This body carries a turning work table and its worm drive, and bolts to a milling machine on its sole or on a side face square to it. Measured from the table's axis and the sole, a 44.97 mm spigot reaches down to 12.5 mm, the table's flat underside (75 mm radius) runs at 48 mm, and a 93 mm worm wheel hangs 24.5 mm below that. The worm's sleeve, 31.97 mm across, lies square to the axis, 53.25 mm to one side and 26.3 mm up, from 30 to 101 mm along. Ahead of it the worm shaft, up to 21 mm across and 2.5 mm off the sleeve's centre, reaches 14 mm past the table's axis. Four M3 screws on a 38 mm circle hold the sleeve's flange to the housing's end; an M6 screw from above locks the sleeve at 76 mm along, and an M8 screw from the side stops it at 92 mm. A 60 mm plate, 6 mm thick, is screwed under the spigot to hold the table down, and its screw heads reach down to 1 mm above the sole. Two M8 clamp bolts stand at 85 mm radius, their seats 51 mm up. The side face lies at most 120 mm from the axis. The machine has 14 mm T-slots 50 mm apart and M12 bolts. Work weighs 40 kg flat or 20 kg upright, with 25 Nm of cutting torque, amid chips and coolant. Yearly need: 1,500.

The shape is a drum with a housing, two pads and two feet, and it must damp cutting, so I sand-cast it in iron. Draft is about 1.5 degrees, most fillets are 3 mm, and sole, side face and rim carry 2.5 mm of stock.

The table runs on a flat rim from 56 mm radius to the drum's edge, which resists tilt. A 45 mm bore, 24 mm long, centres it with 0.03 mm play. Rim and bore are finished in one setting so that they stay square. The room between hub and drum takes the wheel and holds an oil bath, with two plugs in its floor.

The side face lies at 105 mm, on a foot 20 mm thick. Its 31 x 17 mm slots let M12 bolts sit 43.5 to 62.5 mm off centre, which suits slots 50 mm apart. The sole has a 15 mm fork, which takes one M12 bolt at one end. Alone it would leave the other end free to lift under milling, so a 14 mm hole beside the foot takes a second M12 bolt there, in the next T-slot, 50 mm off centre on the side away from the housing. A strap clamp on the foot's top, 72 mm up, would stand higher than the table's top, in the way of the work, and 50 mm off centre it would press where the foot's bolt slots leave only 5 mm of iron above them. Table and foot leave only 25 mm across for a spanner, so the second bolt is a socket-head screw in a T-nut, with a 20 mm washer on a 22 mm spot face. It is tightened from above, before the work is set up. Both faces have a keyway 14 mm wide and 4 mm deep for tenons. The pads are tapped M8, 15 mm deep.

The model, in CadQuery:

```python
"""Base."""

from math import cos, radians, sin, sqrt, tan

import cadquery as cq

EDGE = 0.5
PITCH = {3: 0.5, 4: 0.7, 5: 0.8, 6: 1, 8: 1.25, 10: 1.5, 16: 1}
SCREWS, SCREW_TURN = 4, 45      # on each bolt circle
TOP_Z = 80
RIM_Z = 48
RING_W = 2
SPIGOT_D = 45
OILER_D, OILER_L, OILWAY_D = 6, 6, 3
MODULE = 1
TEETH = 90
WORM_D = 14
WORM_Y = (MODULE * TEETH + WORM_D) / 2
WORM_Z = 28.5
THROW, SWING = 2.5, 60
SLEEVE_Y, SLEEVE_Z = WORM_Y + THROW * sin(radians(SWING / 2)), WORM_Z - THROW * cos(radians(SWING / 2))
SLEEVE_D = 32
SLEEVE_X = 30
STOP_X = 92
STOCK, DRAFT, BLEND = 2.5, 1.5, 3
DRUM_R, SKIRT_R, SKIRT_H, CLEAR_R = 77, 88.5, 14, 76
LUG_W, LUG_Y, FORK_W, FORK_Y, SEAT_W, SEAT_Z = 69, -111, 15, -88, 28, 16.5
FOOT_W, FOOT_H, FOOT_Y, CENTRE_HEIGHT, WEB_Z, SCALLOP_R = 161, 72, 85, 105, 43.5, 91
BOLT_X, BOLT_Z, BOLT_SLOT = 53, 58.5, (31, 17)
HOLD_X, HOLD_Y, HOLD_D, HOLD_SEAT_D, HOLD_SINK = -50, 72.5, 14, 22, 1   # in the T-slot next to the fork's
HOUSING_R, BOSS_X, OILER_X, LOCK_X = 27, 101, 61, 76
HOUSING_Z = SLEEVE_Z + HOUSING_R
PAD_TURN, PAD_R, PAD_W, PAD_Z, PAD_UNDER, PAD_THREAD, RIB_R = -16.5, 101, 31, 51, 28, 15, 84
CAVITY_R, CAVITY_Z, HUB_R, HUB_Z, CORED_R = 56, 12, 30, 36, 19
OIL_GROOVE_R, FEED_TURN, FEED_L, JET_D, JET_TILT, JET_L = 65, 46, 10, 2, 40, 14
RECESS_D, RECESS_Z, BORE_X, POCKET_D, POCKET_X, STOP_SEAT_Y, STOP_SEAT_D = 64, 12, SLEEVE_X - 0.5, 28, -17, 78.5, 20
PLUG_R = 46.5
PLUG_TURNS = (150, -30)
PLUG_M = 8
TENON_W = 14
TENON_THREAD = 10
KEYWAY_DEPTH, KEYWAY_TOP, SOLE_TENONS, FOOT_TENONS = 4, 62, (-62, 78), (13, 42)
POINTER_TURN = -45
POINTER_R = 75.3
POINTER_Z = 39.5
POINTER_H = 9
RIVET_D, RIVET_L, RIVET_SPAN = 2.5, 6, 9.5
FLANGE_PCD = 38
FLANGE_THREAD = 8
CLAMP_R = 85


def outline(*points):
    """A closed outline as a sketch."""
    return cq.Sketch().polygon([*points, points[0]])


def turned(points, angle=360):
    """A piece turned about Z from its (radius, z) section."""
    return cq.Workplane("XZ").polyline(points).close().revolve(angle, (0, 0, 0), (0, 1, 0))


def blended(body, piece, radius=BLEND, low=0, high=TOP_Z):
    """Fuses a piece to a body and fillets the edges where they meet, between two heights."""
    skins = [cq.Compound.makeCompound(part.shells().vals()) for part in (body, piece)]

    def meets(edge):
        middle = edge.positionAt(0.5)
        if not low < middle.z < high:
            return False
        vertex = cq.Vertex.makeVertex(*middle.toTuple())
        return all(skin.distance(vertex) < 1e-3 for skin in skins)

    return body.union(piece).edges().filter(meets).fillet(radius)


def polar(r, turn, z=0):
    """A place on a circle, turned with it."""
    return cq.Location((0, 0, 0), (0, 0, 1), turn) * cq.Location((r, 0, z))


def radial(r, turn, z):
    """A place on a cylinder, with its z pointing outward."""
    return polar(r, turn, z) * cq.Location((0, 0, 0), (0, 1, 0), 90)


def bolt_circle(d, turn=SCREW_TURN):
    return [polar(d / 2, turn + k * 360 / SCREWS) for k in range(SCREWS)]


def placed(tool, *places):
    """Copies of a tool at the given places."""
    return cq.Workplane(obj=cq.Compound.makeCompound([tool.val().moved(place) for place in places]))


def bored(d, depth):
    """A flat-bottomed hole, down from the origin; the tool stands as far above it."""
    return cq.Workplane(obj=cq.Solid.makeCylinder(d / 2, 2 * depth, cq.Vector(0, 0, -depth)))


def drilled(d, depth, thread=0, thread_depth=0, point=140):
    """A hole with its drill point down; a thread is drawn at its major diameter."""
    mouth = [(thread / 2, 1), (thread / 2, -thread_depth), (d / 2, -thread_depth)] if thread else [(d / 2, 1)]
    return turned([(0, 1), *mouth, (d / 2, -depth), (0, -depth - d / 2 / tan(radians(point / 2)))])


def tapped(m, depth):
    """A blind tapped hole, drilled three pitches deeper than its thread."""
    return drilled(m - PITCH[m], depth + 3 * PITCH[m], m, depth)


def reamed(d, depth):
    return drilled(d - 0.2, depth + 1, d, depth)


def cast_base():
    """The base as cast, with stock on the faces that are machined."""
    lean = tan(radians(DRAFT))

    half_lug = LUG_W / 2
    lug_root = -sqrt(SKIRT_R ** 2 - half_lug ** 2)
    plan = (
        cq.Sketch()
        .segment((-half_lug, LUG_Y), (half_lug, LUG_Y))
        .segment((half_lug, LUG_Y), (half_lug, lug_root))
        .arc((half_lug, lug_root), (0.0, SKIRT_R), (-half_lug, lug_root))
        .close()
        .assemble()
        .vertices()
        .fillet(6)
    )
    skirt = (
        cq.Workplane("XY", origin=(0, 0, -STOCK))
        .placeSketch(plan)
        .extrude(SKIRT_H + STOCK, taper=DRAFT)
        .edges(">Z")
        .fillet(2.5)
    )
    skirt = blended(skirt, cq.Workplane("XY").circle(DRUM_R - 1).extrude(2 * SKIRT_H), 5)

    seat_l = FORK_Y - LUG_Y + SEAT_W / 2
    plan = (
        cq.Sketch()
        .rect(SEAT_W, seat_l)
        .vertices(">Y")
        .fillet(SEAT_W / 2 - 1)
        .reset()
        .vertices("<Y")
        .fillet(3)
    )
    seat = (
        cq.Workplane("XY", origin=(0, LUG_Y + 0.6 + seat_l / 2, SKIRT_H - 3))
        .placeSketch(plan)
        .extrude(SEAT_Z - SKIRT_H + 3, taper=DRAFT)
        .edges(">Z")
        .fillet(1.5)
    )

    profile = [(70, 8), (RIB_R, 8), (RIB_R - 0.4, PAD_UNDER - 4), (PAD_R + 0.6, PAD_UNDER), (PAD_R, PAD_Z + STOCK), (70, PAD_Z + STOCK)]
    sides = [(-PAD_W / 2 - 1.5, 0), (PAD_W / 2 + 1.5, 0), (PAD_W / 2, 56), (-PAD_W / 2, 56)]
    pad = (
        turned(profile, 60)
        .rotate((0, 0, 0), (0, 0, 1), -30)
        .intersect(cq.Workplane("YZ").polyline(sides).close().extrude(110))
        .edges()
        .filter(lambda e: e.Center().x > RIB_R + 6 and e.Center().z < PAD_Z)
        .fillet(2)
    )

    half = HOUSING_R / cos(radians(DRAFT)) + lean * (SLEEVE_Z + STOCK)
    arch_y, arch_z = HOUSING_R * cos(radians(DRAFT)), SLEEVE_Z + HOUSING_R * sin(radians(DRAFT))
    reach = BOSS_X + STOCK + 0.5
    end = [(-1, -STOCK), (reach, -STOCK), (reach - (TOP_Z + STOCK) * tan(radians(1)), TOP_Z), (-1, TOP_Z)]
    housing = (
        cq.Workplane("YZ")
        .moveTo(SLEEVE_Y - half, -STOCK)
        .lineTo(SLEEVE_Y + half, -STOCK)
        .lineTo(SLEEVE_Y + arch_y, arch_z)
        .threePointArc((SLEEVE_Y, HOUSING_Z), (SLEEVE_Y - arch_y, arch_z))
        .close()
        .extrude(reach + 5)
        .intersect(cq.Workplane("XZ").polyline(end).close().extrude(-100))
        .faces(">X")
        .edges()
        .filter(lambda e: e.Center().z > 0)
        .fillet(5.5)
    )

    back = CENTRE_HEIGHT + STOCK
    foot = (
        outline((49, -STOCK), (back + 1, -STOCK), (back - 0.5, FOOT_H), (FOOT_Y + 0.6, FOOT_H), (FOOT_Y, WEB_Z), (50, WEB_Z))
        .vertices(cq.selectors.BoxSelector((0, WEB_Z - 1, -1), (CENTRE_HEIGHT, WEB_Z + 1, 1)))
        .fillet(BLEND)
    )
    face = (
        outline((-FOOT_W / 2, -STOCK), (FOOT_W / 2, -STOCK), (FOOT_W / 2 - 1.5, FOOT_H), (1.5 - FOOT_W / 2, FOOT_H))
        .vertices(">Y")
        .fillet(6)
    )
    # Scallop, clear of the table
    scallop = (
        outline((0, WEB_Z + 4), (SCALLOP_R, WEB_Z + 4), (SCALLOP_R + 0.8, TOP_Z), (0, TOP_Z))
        .vertices(cq.selectors.NearestToPointSelector((SCALLOP_R, WEB_Z, 0)))
        .fillet(BLEND)
    )
    base = (
        cq.Workplane("YZ", origin=(-FOOT_W / 2, 0, 0))
        .placeSketch(foot)
        .extrude(FOOT_W)
        .intersect(cq.Workplane("XZ").placeSketch(face).extrude(-back - 2))
        .cut(cq.Workplane("XZ").placeSketch(scallop).revolve(360, (0, 0, 0), (0, 1, 0)))
    )
    base = blended(base, housing)
    base = blended(base, turned([(0, -STOCK), (DRUM_R, -STOCK), (DRUM_R - 1.8, 60), (0, 60)]))
    base = blended(base, placed(pad, polar(0, PAD_TURN), polar(0, PAD_TURN + 180)), low=9, high=PAD_Z - 1)
    base = base.union(skirt).union(seat)

    # Fork in the lug
    fork = (
        cq.Workplane("XY", origin=(0, FORK_Y - 15, -STOCK))
        .slot2D(30 + FORK_W, FORK_W, 90)
        .extrude(SEAT_Z + 2 * STOCK, taper=-DRAFT)
    )
    # Gear room round the hub
    top = RIM_Z + STOCK
    room = (
        outline((0, -STOCK), (CORED_R, -STOCK), (CORED_R + 1.3, HUB_Z + STOCK), (HUB_R, HUB_Z + STOCK), (HUB_R + 0.7, RECESS_Z + 6),
                (RECESS_D / 2 + 6, RECESS_Z + 6), (RECESS_D / 2 + 6.4, CAVITY_Z), (CAVITY_R - 1.4, CAVITY_Z), (CAVITY_R, top), (CLEAR_R - 0.4, top),
                (CLEAR_R, 61), (0, 61))
        .vertices(cq.selectors.BoxSelector((-1, 0, -1), (CLEAR_R + 1, HUB_Z, 1)))
        .fillet(BLEND)
    )
    return base.cut(fork).cut(cq.Workplane("XZ").placeSketch(room).revolve(360, (0, 0, 0), (0, 1, 0)))


DOWN = cq.Location((0, 0, 0), (1, 0, 0), 180)
JET_AT = cq.Location((0, OIL_GROOVE_R, RIM_Z)) * cq.Location((0, 0, 0), (1, 0, 0), -JET_TILT)
PLUGS_AT = [polar(PLUG_R, turn) * DOWN for turn in PLUG_TURNS]
ON_SOLE = [cq.Location((0, y, KEYWAY_DEPTH)) * DOWN for y in SOLE_TENONS]
ON_FOOT = [cq.Location((0, CENTRE_HEIGHT - KEYWAY_DEPTH, z)) * cq.Location((0, 0, 0), (1, 0, 0), -90) for z in FOOT_TENONS]


def make_base():
    base = cast_base()

    # Sole, upright face and boss face
    base = base.intersect(
        cq.Workplane("XY", origin=(BOSS_X - 300, CENTRE_HEIGHT - 300, 0)).box(300, 300, 100, centered=False)
    )

    # Bearing rim, hub, spigot bore and the recess for the retaining plate
    base = base.cut(turned([
        (0, 0), (RECESS_D / 2, 0), (RECESS_D / 2, RECESS_Z), (SPIGOT_D / 2, RECESS_Z),
        (SPIGOT_D / 2, HUB_Z - EDGE), (SPIGOT_D / 2 + EDGE, HUB_Z),
        (HUB_R + 3, HUB_Z), (HUB_R + 3, RIM_Z), (CLEAR_R, RIM_Z), (CLEAR_R, TOP_Z), (0, TOP_Z),
    ]))
    groove = cq.Workplane(obj=cq.Solid.makeTorus(OIL_GROOVE_R, RING_W / 2))
    base = base.cut(placed(groove, cq.Location((0, 0, RIM_Z))))
    # Oil from the housing's oiler runs round the sleeve and up this hole into the groove
    base = base.cut(placed(bored(OILWAY_D, FEED_L), polar(OIL_GROOVE_R, FEED_TURN, RIM_Z)))
    # A finer hole leads oil from the groove onto the worm; it gathers in the gear room as a bath
    base = base.cut(placed(bored(JET_D, JET_L), JET_AT))
    # Plugs: upright, the bath is filled at the upper one to the level of the lower; lying flat, they drain it
    base = base.cut(placed(bored(PLUG_M, CAVITY_Z + 1), *PLUGS_AT))

    # Keyways in line with the table's axis; the two tenons go into whichever face is bolted down
    upright = cq.Workplane("XZ", origin=(0, CENTRE_HEIGHT, 0))
    base = (
        base
        .cut(cq.Workplane("XY", origin=(0, FORK_Y, 0))
             .box(TENON_W, CENTRE_HEIGHT - FORK_Y, KEYWAY_DEPTH, centered=(True, False, False)))
        .cut(cq.Workplane(upright.plane).slot2D(2 * KEYWAY_TOP, TENON_W, 90).extrude(KEYWAY_DEPTH))
        .cut(placed(tapped(6, TENON_THREAD), *ON_SOLE, *ON_FOOT))
    )

    # Clamp pads
    clamps = [polar(CLAMP_R, turn, PAD_Z) for turn in (PAD_TURN, PAD_TURN + 180)]
    base = (
        base
        .cut(placed(cq.Workplane("XY").box(50, 50, 5, centered=(True, True, False)), *clamps))
        .cut(placed(tapped(8, PAD_THREAD), *clamps))
    )

    # Bolt slots in the upright foot
    base = base.cut(
        cq.Workplane(upright.plane)
        .pushPoints([(-BOLT_X, BOLT_Z), (BOLT_X, BOLT_Z)])
        .slot2D(*BOLT_SLOT)
        .extrude(CENTRE_HEIGHT - FOOT_Y + 1)
    )

    # Second bolt for lying flat: a socket-head screw, as a spanner has no room between table and foot
    hold_at = cq.Location((HOLD_X, HOLD_Y, WEB_Z))
    base = (
        base
        .cut(placed(bored(HOLD_D, WEB_Z + 1), hold_at))
        .cut(placed(bored(HOLD_SEAT_D, HOLD_SINK), hold_at))
    )

    # Sleeve bore, worm pocket and flange screws
    on_sleeve = cq.Workplane("YZ", origin=(BOSS_X, SLEEVE_Y, SLEEVE_Z)).plane.location
    base = (
        base
        .cut(placed(bored(SLEEVE_D, BOSS_X - BORE_X), on_sleeve))
        .cut(placed(bored(POCKET_D, BOSS_X - POCKET_X), on_sleeve))
        .cut(placed(tapped(3, FLANGE_THREAD), *[on_sleeve * place for place in bolt_circle(FLANGE_PCD)]))
    )
    stop_at = (STOP_X, STOP_SEAT_Y, SLEEVE_Z)
    base = (
        base
        .cut(cq.Workplane("XZ", origin=stop_at).circle(STOP_SEAT_D / 2).extrude(-5))
        .cut(cq.Workplane("XZ", origin=stop_at).circle(4).extrude(STOP_SEAT_Y - SLEEVE_Y))
    )

    # Lock screw and oiler
    oiler_at = cq.Location((OILER_X, SLEEVE_Y, HOUSING_Z))
    base = (
        base
        .cut(placed(bored(6, HOUSING_R), cq.Location((LOCK_X, SLEEVE_Y, HOUSING_Z))))
        .cut(placed(reamed(OILER_D, OILER_L + 1), oiler_at))
        .cut(placed(bored(OILWAY_D, HOUSING_R), oiler_at))
    )

    # Seat of the pointer
    pointer_at = radial(POINTER_R, POINTER_TURN, POINTER_Z)
    flat = (
        cq.Workplane("XY", origin=(POINTER_H / 2 + 0.5 - 20, 0, 0))
        .box(20, 30, 3, centered=(False, True, False))
    )
    rivets = [pointer_at * cq.Location((0, y, 0)) for y in (-RIVET_SPAN / 2, RIVET_SPAN / 2)]
    return (
        base
        .cut(placed(flat, pointer_at))
        .cut(placed(drilled(RIVET_D, RIVET_L + 1, point=118), *rivets))
    )


result = make_base()
```
